Two of these limit the travel of a carriage on a T-slot frame, one at each end. 400 a year.

Datum: the frame's top face, the centre line of the slot, and the plane where the carriage is to be stopped.
- Slot: mouth 6.5 mm, with a sliding 1/4-20 nut.
- Carriage: a plate whose end face spans 13 to 19.35 mm above the frame. Tooling on top of it may overhang and must pass over the stop.
- Under the plate, a guide block stays 20.7 mm back from the stopping plane.
- A guide rail, 8 mm high, runs beside the slot. Its side is 6.7 mm from the centre line, and its end is 19 mm back from the stopping plane at one end of the frame, 21.5 at the other.
- Blow: 1.95 kg at 300 mm/s with the motor still pushing, taken as 800 N at the plate's lower edge. A slight permanent set is acceptable.

An L-shape suits a push 13 mm above the screwed face, so each stop is a 19 mm length of 3 mm aluminium angle, sawn, drilled and milled to height. The upright is 18 high: it meets 5 mm of the plate and stays 1.35 below the tooling.

The foot points under the carriage. The blow then tips the stop about its heel, and the screw, 14 mm from the heel, holds it down with 800 × 13 / 12.5 ≈ 830 N. At 5 N m the screw has about 3.9 kN. Friction under the foot must then be a little above 0.2 to prevent sliding, which needs a test. The foot reaches 17 mm back from the stopping plane, at least 2 short of the rail.

Bending is worst 5 mm up, in the R2.5 root: 800 × 8 / (19 × 3.05² / 6) = 217 MPa, against about 276 for 6061-T6. The skin of the radius may just yield. The free corners are rounded R1.5 for users' hands. The heel's R1.5 lies on the frame, where no hand reaches: it only shortens the screw's lever from 14 to 12.5, and a sharp heel would do.

The model, in CadQuery:

```python
"""Stop. A length of angle with its heel on the y axis. The frame's top face is z = 0, and the carriage is stopped at x = 3."""

import cadquery as cq

UNC_CLEAR = 6.8
STOP_L, STOP_H, STOP_W, STOP_R, STOP_HOLE = 20, 18, 19, 1.5, 14
STOP_T, STOP_ROOT = 3, 2.5


def angle_section(height):
    """Aluminium angle with a root radius; its heel is the origin."""
    return (
        cq.Workplane("XZ")
        .lineTo(STOP_L, 0)
        .lineTo(STOP_L, STOP_T)
        .lineTo(STOP_T + STOP_ROOT, STOP_T)
        .tangentArcPoint((STOP_T, STOP_T + STOP_ROOT), relative=False)
        .lineTo(STOP_T, height)
        .lineTo(0, height)
        .close()
    )


stop = (
    angle_section(STOP_H)
    .extrude(STOP_W / 2, both=True)
    .edges("|Y and <X and <Z")
    .fillet(STOP_R)
    .edges("|Z and >X")
    .fillet(STOP_R)
    .edges("|X and >Z")
    .fillet(STOP_R)
    .copyWorkplane(cq.Workplane("XY", origin=(STOP_HOLE, 0, STOP_T)))
    .hole(UNC_CLEAR)
)

result = stop
```
